Two small servo motors in a robot's forearm each drive a toothed belt. Design the mount that holds one motor and lets the fitter tension its belt; the same part serves both.

The motor is 76 mm across and weighs 0.7 kg. It has a 30 mm pilot, 2.5 mm high, and four M4 threads on a 64 mm circle, at 45° to the belt. It hangs into an 80 mm high window in a flat aluminium wall. Four M4 threads in that wall lie 44 mm apart along the belt and 92 mm across it, centred on the motor's nominal axis. The motor must shift 3 mm either way along the belt.

One pulley begins only 8.5 mm above the wall's face. The worst belt load is 250 N, 28 mm above that face. Dry, closed space. 240 a year.

Both the motor's face and the wall are flat, so a flat plate between them is enough. It is laser-cut from 4 mm aluminium 6061-T6.

Thickness is limited from both sides. The 2.5 mm pilot must stay within the plate, and the plate must pass under the pulley: it takes 4 mm of the 8.5 mm available.

The outline is 66 x 103 mm, so it bridges the 80 mm window with 11.5 mm on each side. A 30.3 mm hole centres the motor, and four 4.5 mm holes take its screws.

The wall screws pass through slots of 10.5 x 4.5 mm, long in the belt's direction. An M4 screw can move (10.5 - 4) / 2 = 3.25 mm either way. Friction holds the setting: four screws at 2.5 kN and a coefficient of 0.15 give 1.5 kN against the belt's 250 N. A bare M4 cap head can't keep that force on a slot: its seat, 6.5 mm across, rests on only 6.6 mm² beside the 4.5 mm gap, and 380 MPa there is more than the 276 MPa at which 6061-T6 yields. Each wall screw therefore gets a steel washer ISO 7089 M4, 9 mm across and 0.8 mm thick, which rests on 25 mm² and brings the pressure down to 100 MPa. Through washer and plate, an M4 x 12 screw still reaches 7.2 mm into the wall. Its head ends 8.8 mm above the wall's face, but beside the pulley, not under it. The washers are bought, so the model holds only the plate.

The model, in FreeCAD:

```python
"""Motor plate."""

import math
import FreeCAD as App
import Part
from FreeCAD import Vector

SERVO_PILOT = 30
SERVO_CIRCLE = 64
MOTOR_PLATE_T = 4


def slot(x, y, length, width, height):
    r = width / 2
    c = length / 2 - r
    a = Vector(x - c, y - r, 0)
    b = Vector(x + c, y - r, 0)
    d = Vector(x + c, y + r, 0)
    e = Vector(x - c, y + r, 0)
    wire = Part.Wire([
        Part.LineSegment(a, b).toShape(),
        Part.Arc(b, Vector(x + c + r, y, 0), d).toShape(),
        Part.LineSegment(d, e).toShape(),
        Part.Arc(e, Vector(x - c - r, y, 0), a).toShape(),
    ])
    return Part.Face(wire).extrude(Vector(0, 0, height))


plate = Part.makeBox(66, 103, MOTOR_PLATE_T, Vector(-33, -51.5, 0))
corners = [e for e in plate.Edges if e.BoundBox.ZLength > MOTOR_PLATE_T / 2]
plate = plate.makeFillet(4, corners)

cuts = [Part.makeCylinder(SERVO_PILOT / 2 + 0.15, MOTOR_PLATE_T)]
for angle in (45, 135, 225, 315):
    a = math.radians(angle)
    centre = Vector(SERVO_CIRCLE / 2 * math.cos(a), SERVO_CIRCLE / 2 * math.sin(a), 0)
    cuts.append(Part.makeCylinder(2.25, MOTOR_PLATE_T, centre))
for x in (-22, 22):
    for y in (-46, 46):
        cuts.append(slot(x, y, 10.5, 4.5, MOTOR_PLATE_T))  # for tightening the belt; each screw has a 9 mm washer under its head

result = plate.cut(cuts)
Part.show(result)
```
